Each lift motor of a drone sits on an aluminium plate, which is screwed down onto a printed nylon mount. The screws must stay tight although the nylon creeps, all the more when the motor is warm. Design the piece that goes between screw and nylon.

- The nylon under the plate is 5 mm thick; its holes will be made to suit this piece.
- Screws: M3 × 10 with 5.5 mm heads, inserted from below and threaded into the 4 mm plate. At least 3 mm of thread must engage.
- Preload: 1 kN per screw.
- Four screws share 85 N of upward thrust and 4 N m of torque, at 25 mm radius.
- Sixteen per aircraft, 480 a year.

If the nylon carried the preload, it would creep and the screw would loosen. So the piece is a flanged metal tube: its 5 mm barrel passes through the nylon and stands on the plate, and the screw clamps metal against metal.

For that, the nylon must match the barrel, and as printed it can miss its 5 mm by 0.2 mm. If it were that much too thick, the barrel would never reach the plate, as 1 kN squeezes the nylon under the flange by less than 0.1 mm, and the screw would loosen after all; if it were too thin, the mount would be loose. So the mount's designer is asked to have the nylon printed 5.3 mm thick at these holes, and spot-faced from below to between 5 and 5.05 mm before the collars go in. The barrel is turned to between 4.97 and 5 mm, so the nylon is never the thinner, and at most 0.08 mm the thicker. The flange then grips the nylon and squeezes out the excess; after a day, when the nylon has settled and the barrel stands on the plate, the screws are tightened again to 1 kN.

The barrel is 6 mm across with a 3.2 mm bore. Its end, less a 0.3 mm chamfer that helps it into the hole, has 15 mm², so 1 kN gives 67 MPa, easy for 6061-T6.

The 9 mm flange holds the nylon up against the plate. One screw's share of thrust, 21 N, presses it with only about 0.6 MPa. At 1.3 mm thick the flange leaves 10 - 6.3 = 3.7 mm of thread in the plate. The piece is turned from bar in one setting, small end out.

CAD program (CadQuery, mm):

```python
"""Motor collar. Takes its screw's preload past the nylon. Drawn upside down: z = 0 is the barrel's end, which meets the plate."""

import cadquery as cq

COLLAR_D, COLLAR_L, COLLAR_FLANGE_D, COLLAR_FLANGE_T, COLLAR_BORE = 6, 5, 9, 1.3, 3.2  # barrel's length 4.97 to 5, for nylon spot-faced to 5 to 5.05

top = COLLAR_L + COLLAR_FLANGE_T
collar = (
    cq.Workplane("XZ")
    .polyline([
        (COLLAR_BORE / 2, 0),
        (COLLAR_D / 2 - 0.3, 0),
        (COLLAR_D / 2, 0.3),
        (COLLAR_D / 2, COLLAR_L),
        (COLLAR_FLANGE_D / 2, COLLAR_L),
        (COLLAR_FLANGE_D / 2, top),
        (COLLAR_BORE / 2, top),
    ])
    .close()
    .revolve(360, (0, 0, 0), (0, 1, 0))
)

result = collar
```
